Design the hollow shaft that carries a robot's forearm and rolls ±300° about its own axis; 400 a year.

Along it, forward from the elbow axis, in mm:
- taper roller bearings: bore 160 from +177 to +215, bore 130 from −172 to −204; play is set at the rear one
- lip seals: on 180 from +220 to +235, on 100 from −327 to −339
- gear wheel: bore 110, 28 wide key, from −261 to −301
- extension's face: +636, with a 180 recess 6 deep, sixteen M12 threads at 18° pitch and a 10 dowel midway along their arc, all on a 210 circle
- outside, opposite the dowel and 106 from the axis: equipment on four M8 threads, 26 apart at +480 and +566; at +262 a glued zero mark, round a 6 hole for the setting gauge's pin

The extension brings 8 kN and 8 kN m, emergency stops included; the wheel brings 1,960 N m. Four leads run through the middle, at the rear inside a fixed tube 64 across. Tool cables leave sideways ahead of the bearings.

The outside grows from 100 mm at the rear seal to a 232 mm flange, and the inside should grow with it. Cutting that from bar would waste most of the metal, so I cast it in ductile iron, lying over a core, and turn its seats and flange.

The bore is 70 mm at the rear, 3 mm clear of the fixed tube all round, and opens to about 165 ahead of the bearings. A side window of 30 by 130 mm lets the tool cables out. A cast rib on the opposite side takes the equipment and the zero mark.

Bending is worst at the front bearing's shoulder: 8 + 8 × 0.421 = 11.4 kN m. With 160 mm outside and 133 inside, that is 54 MPa. Left sharp, with only a tool tip's 0.4 mm, the shoulder's inner corner would raise that about four times, to 216 MPa, which is too much for the iron. So it has a radius of 2 mm, which the bearing's own corner clears. So has the corner at +240, where the seal's seat ends and bending makes 37 MPa. The notch still raises the shoulder's stress about 2.7 times, to 146 MPa. Rolling reverses it, so fatigue decides, not yield: soft ductile iron bears about 180 MPa either way, and the 146 already has the emergency stops in it.

The front bearing rests on that shoulder. The rear one is pressed onto a seat 0.06 mm over its bore, and a nut on an M125 × 2 thread sets the play. The wheel lies against a 120 mm collar, held by an M105 × 2 nut. Its key seat leaves 10 mm of wall. Bearing, wheel and seal seats are ground.

The part in build123d (millimetres):

```python
"""Forearm shaft: z runs forward from the elbow axis.

SHAFT_REAR, FRONT_BEARING_X, REAR_BEARING_X and ROLL_WHEEL_X count rearward from it; FRONT and REAR are the shaft's two sides.
"""

import math
from collections import namedtuple
from functools import cache
from build123d import *

UP = (0, 0, 1)
DOWN = (0, 0, -1)
FAR = (0, 1, 0)
FRONT = (-1, 0, 0)
REAR = (1, 0, 0)
ORIGIN = (0, 0, 0)
DRAFT, STOCK = 1.3, 4  # of sand castings
TIGHT = 0.02
PILOT = 0.14
GROUND_FIT = 0.06  # of the forearm's bearings, on ground seats
EDGE_BREAK = 0.5
PITCH = {3: 0.5, 4: 0.7, 5: 0.8, 6: 1, 8: 1.25, 10: 1.5, 12: 1.75, 16: 2, 20: 2.5}
CLEAR = {3: 3.4, 4: 4.5, 5: 5.5, 6: 6.6, 8: 9, 10: 11, 12: 13.5, 16: 17.5, 20: 22}
Gear = namedtuple("Gear", "module teeth width bore")
ROLL_WHEEL = Gear(2.5, 112, 40, 110)


def polar(r, angle, centre=(0, 0)):
    return (centre[0] + r * math.cos(math.radians(angle)), centre[1] + r * math.sin(math.radians(angle)))


def rect(u0, u1, v0, v1, r=0):
    """Outlines are corners (u, v, radius); one corner alone is a circle."""
    return [(u0, v0, r), (u1, v0, r), (u1, v1, r), (u0, v1, r)]


def on(axis, level, spots):
    """Points of a plane square to that axis, in space."""
    k = "xyz".index(axis)
    return [(*p[:k], level, *p[k:2]) for p in spots]


SHAFT_REAR = 345
FRONT_BEARING, FRONT_BEARING_X, REAR_BEARING, REAR_BEARING_X = (160, 220, 38), -177, (130, 180, 32), 172  # 32932 and 32926
ROLL_WHEEL_X = 261
SHAFT_FRONT = 636
FLANGE_D = 232
FLANGE_T = 20
FLANGE_PILOT = 180
FLANGE_R = 105  # of the screws and the dowel
FLANGE_SCREWS = [polar(FLANGE_R, a) for a in range(-135, 136, 18)]
SHAFT_RIB_X, SHAFT_RIB = -106, rect(-24, 24, 246, 586, 10)
SHAFT_RIB_HOLES, SHAFT_SYNC_AT = [(SHAFT_RIB_X, y, z) for y in (-13, 13) for z in (480, 566)], (SHAFT_RIB_X, 0, 262)  # for equipment; for the zero mark
Bore = namedtuple("Bore", "way at d depth cored lead", defaults=(0, 0))  # at: the middle of its floor; cored: open as cast; lead: chamfer at the mouth
Flat = namedtuple("Flat", "way at w h depth r", defaults=(10,))  # a milled face or key seat
Groove = namedtuple("Groove", "way at d width bore")  # in a bore's wall; at: the middle of its lower flank; bore: a diameter that is clear
Holes = namedtuple("Holes", "way spots d depth kind pitch lead", defaults=("drill", 0, 0))  # spots: their mouths; drill, ream, sink or tap
Turn = namedtuple("Turn", "way points cast_d")  # a turned contour (d, z), and the diameter that is clear of the casting


def tapped(way, spots, d, depth, pitch=0):
    return Holes(way, spots, d, depth, "tap", pitch or PITCH[d])


def zero_hole(way, spot):
    """Axes 2 to 6 have one on each of their two links. The two pins of that axis's setting gauge go into both only at zero"""
    return Holes(way, [spot], 6, 9, "ream")


def facing(way, at=ORIGIN, x=None):
    return Plane(at, x_dir=x or (FAR if abs(way[0]) == 1 else REAR if way[0] == 0 else UP), z_dir=way)


def outline(corners):
    """A face on Plane.XY from corners (u, v, radius)."""
    if len(corners) == 1:
        return Face(Wire.make_circle(corners[0][2], Plane((*corners[0][:2], 0))))
    turns, edges = [], []
    for before, (u, v, r), after in zip(corners[-1:] + corners[:-1], corners, corners[1:] + corners[:1]):
        p = Vector(u, v)
        a, b = (Vector(before[:2]) - p).normalized(), (Vector(after[:2]) - p).normalized()
        half = math.acos(a.dot(b)) / 2
        turns.append((p + a * (r / math.tan(half)), p + (a + b).normalized() * (r / math.sin(half) - r), p + b * (r / math.tan(half))))
    for (start, middle, end), following in zip(turns, turns[1:] + turns[:1]):
        if (start - end).length > 1e-6:
            edges.append(Edge.make_three_point_arc(start, middle, end))
        if (end - following[0]).length > 1e-6:
            edges.append(Edge.make_line(end, following[0]))
    face = Face(Wire(edges))
    return face if face.normal_at().Z > 0 else outline(corners[::-1])


def prism(corners, axis, start, end, edge=0, draft=DRAFT, inset=0):
    """An outline drawn along an axis from start to end, with draft and a rounded far edge."""
    way = on(axis, math.copysign(1, end - start), [(0, 0)])[0]
    plane = facing(way, on(axis, start, [(0, 0)])[0])
    face = outline([(*tuple(plane.to_local_coords(Vector(p)))[:2], c[2]) for p, c in zip(on(axis, start, corners), corners)])
    if inset:
        face = Face(face.outer_wire().offset_2d(-inset))
    solid = Solid.extrude(face, (0, 0, abs(end - start)))
    if draft:
        solid = solid.draft(solid.faces().sort_by(Axis.Z)[1:-1], Plane.XY, draft)
    if edge:
        solid = solid.fillet(edge, solid.faces().sort_by(Axis.Z)[-1].edges())
    return solid.moved(plane.location)


def pad(corners, axis, start, end, edge=0, draft=DRAFT, inset=0, mode=Mode.ADD):
    add(prism(corners, axis, start, end, edge, draft, inset), mode=mode)


def block(corners, axis, start, end, edge=0, inset=0, mode=Mode.ADD):
    """A pad without draft: cored, machined or bought."""
    pad(corners, axis, start, end, edge, 0, inset, mode)


def spun(points, plane=Plane.XY):
    """A solid of revolution about the plane's normal, from corners (d, z) or (d, z, radius)."""
    face = outline([(d / 2, z, r[0] if r else 0) for d, z, *r in points])
    return Solid.revolve(face.moved(Plane.XZ.location), 360, Axis.Z).moved(plane.location)


def turned(points, plane=Plane.XY, mode=Mode.ADD):
    add(spun(points, plane), mode=mode)


def sleeve(bore, d, start, end):
    return [(bore, start), (d, start), (d, end), (bore, end)]


def stepped(z, steps, inside=False, chamfer=0.6):
    """The contour (d, z) of steps (d, up to z), with a lead-in on each outer corner."""
    points, sign = [], 1 if inside else -1
    for k, (d, end) in enumerate(steps):
        drops = [(steps[j][0] - d) * sign if 0 <= j < len(steps) else 4 * chamfer for j in (k - 1, k + 1)]
        a, b = (min(chamfer, max(drop, 0) / 4) if d else 0 for drop in drops)
        points += [(d + 2 * sign * a, z)] + [(d, z + a)] * bool(a) + [(d, end - b)] * bool(b) + [(d + 2 * sign * b, end)]
        z = end
    return points


def drill_size(holes):
    """Diameter and full depth of the drill that goes first."""
    if holes.kind == "tap":
        return round(holes.d - holes.pitch + 0.01, 1), holes.depth + 2 * holes.pitch
    return (holes.d - 0.2, holes.depth + 1) if holes.kind == "ream" else (holes.d, holes.depth)


def removed(cut):
    """The solids that one machined feature takes away."""
    if isinstance(cut, Bore):
        mouth = [(cut.d, cut.depth - cut.lead)] * bool(cut.lead) + [(cut.d + 2 * cut.lead, cut.depth)]
        return [spun([(0, 0), (cut.d, 0), *mouth, (0, cut.depth)], facing(cut.way, cut.at))]
    if isinstance(cut, Flat):
        return [prism(rect(-cut.w / 2, cut.w / 2, -cut.h / 2, cut.h / 2, cut.r), "z", 0, cut.depth, draft=0).moved(facing(cut.way, cut.at).location)]
    if isinstance(cut, Groove):
        return [spun(sleeve(cut.bore, cut.d, 0, cut.width), facing(cut.way, cut.at))]
    if isinstance(cut, Turn):
        return [spun([*cut.points, (cut.cast_d, cut.points[-1][1]), (cut.cast_d, cut.points[0][1])])]
    d, depth = drill_size(cut)
    end = [(cut.d, -cut.depth), (d, -cut.depth), (d, -depth)] if cut.kind == "tap" else [(cut.d, -depth)]
    mouth = [(cut.d + 2 * cut.lead, 0)] + [(cut.d, -cut.lead)] * bool(cut.lead)
    hole = spun([(0, 0), *mouth, *end, (0, -depth - 0.3 * d * (cut.kind != "sink" and d <= 25))])
    return [hole.moved(facing(cut.way, p).location) for p in cut.spots]


def machine(cuts):
    for cut in cuts:
        add(removed(cut), mode=Mode.SUBTRACT, clean=False)


def front_flange(z):
    """As cast: the flange whose face lies at z."""
    return [(186, z - FLANGE_T - 22, 10), (FLANGE_D + 2 * STOCK, z - FLANGE_T - 2), (FLANGE_D + 2 * STOCK, z + STOCK), (190, z + STOCK), (188, z + 8), (0, z + 8)]


def flange_chamfer(d, z):
    """The chamfer on a flange's rear edge, carried on past its rim."""
    return [(d - 2 * EDGE_BREAK, z), (d + 2, z + EDGE_BREAK + 1)]


def front_flange_cuts(z):
    return [Bore(UP, (0, 0, z + 5), FLANGE_D + 18, STOCK, 150),
            Turn(UP, stepped(z - FLANGE_T - 8, [(FLANGE_D, z), (FLANGE_PILOT - PILOT, z + 5)], chamfer=1)[:0:-1], FLANGE_D + 10),
            Turn(DOWN, [(190, z - FLANGE_T - 24), (190, z - FLANGE_T), *flange_chamfer(FLANGE_D, z - FLANGE_T)], FLANGE_D + 10),
            Holes(UP, on("z", z, FLANGE_SCREWS), CLEAR[12], FLANGE_T + 1),
            Holes(UP, [(FLANGE_R, 0, z)], 10 + TIGHT, 14, "ream")]


@cache
def forearm_shaft_skin():
    with BuildPart() as skin:
        turned([(0, -SHAFT_REAR - 3), (108, -SHAFT_REAR - 3), (119, -295), (138, -232), (138, 135, 30), (168, 168), (168, 203), (190, 213), (199, 240), (198, 400, 500),
                *front_flange(SHAFT_FRONT)], Plane.XY.rotated((0, 0, 90)))
        pad(SHAFT_RIB, "x", -86, SHAFT_RIB_X, 3, 5)
    return skin.part


@cache
def forearm_shaft_room():
    with BuildPart() as room:
        turned([(0, -SHAFT_REAR - 20), (70, -SHAFT_REAR - 20), (70, -240, 30), (104, -160, 30), (104, 170, 40), (168, 270, 40), (156, SHAFT_FRONT + 30), (0, SHAFT_FRONT + 30)],
               Plane.XY.rotated((0, 0, 90)))
        block(rect(-15, 15, 292, 422, 14), "x", 50, 110)  # outlet for tool cables
    return room.part


ROLL_KEY = (28, 16, 39)
SHAFT_THREADS = [(105, -323, -ROLL_WHEEL_X - ROLL_WHEEL.width + 4), (125, -228, -REAR_BEARING_X - REAR_BEARING[2] + 4)]  # for the lock nuts
SHAFT_SEATS = [(100, -SHAFT_REAR, SHAFT_THREADS[0][1]), (ROLL_WHEEL.bore, SHAFT_THREADS[0][2], -ROLL_WHEEL_X), (REAR_BEARING[0] + GROUND_FIT, SHAFT_THREADS[1][2], -160),
               (FRONT_BEARING[0] + GROUND_FIT, 156, FRONT_BEARING[2] - FRONT_BEARING_X), (180, FRONT_BEARING[2] - FRONT_BEARING_X, 240)]  # ground: d, from, to
SEAT_FILLET = 2  # at the front end of the front bearing's and the front seal's seats, against fatigue; the bearing's own corner clears it


def shaft_journals(stock=0):
    rear_seal, wheel, rear, front, front_seal = [(d + stock, end) for d, _, end in SHAFT_SEATS]
    steps = [rear_seal, SHAFT_THREADS[0][::2], wheel, (120, SHAFT_THREADS[1][1]), SHAFT_THREADS[1][::2], rear, (144, -159)]
    front_contour = stepped(SHAFT_SEATS[3][1], [front, front_seal, (204, 241)], chamfer=1)[:-4]
    front_contour = [(*p, SEAT_FILLET * (p in (front, front_seal))) for p in front_contour]  # (d, z, radius)
    return [Turn(DOWN, stepped(-SHAFT_REAR, steps, chamfer=1)[:-4], 144), Turn(DOWN, front_contour, 204)]


FOREARM_SHAFT_CUTS = [
    Bore(DOWN, (0, 0, -SHAFT_REAR), 116, STOCK, 66),
    *shaft_journals(),
    *front_flange_cuts(SHAFT_FRONT),
    tapped(FRONT, SHAFT_RIB_HOLES, 8, 14),
    zero_hole(FRONT, SHAFT_SYNC_AT),
    Flat(REAR, (ROLL_WHEEL.bore / 2 - 10, 0, -ROLL_WHEEL_X - ROLL_WHEEL.width / 2), ROLL_KEY[0], ROLL_KEY[2] + 14, 16, 7),
]
skin = forearm_shaft_skin()
room = forearm_shaft_room()
cuts = FOREARM_SHAFT_CUTS

with BuildPart() as piece:
    add(skin)
    if room:
        add(room, mode=Mode.SUBTRACT)
    machine(cuts)

result = piece.part
```
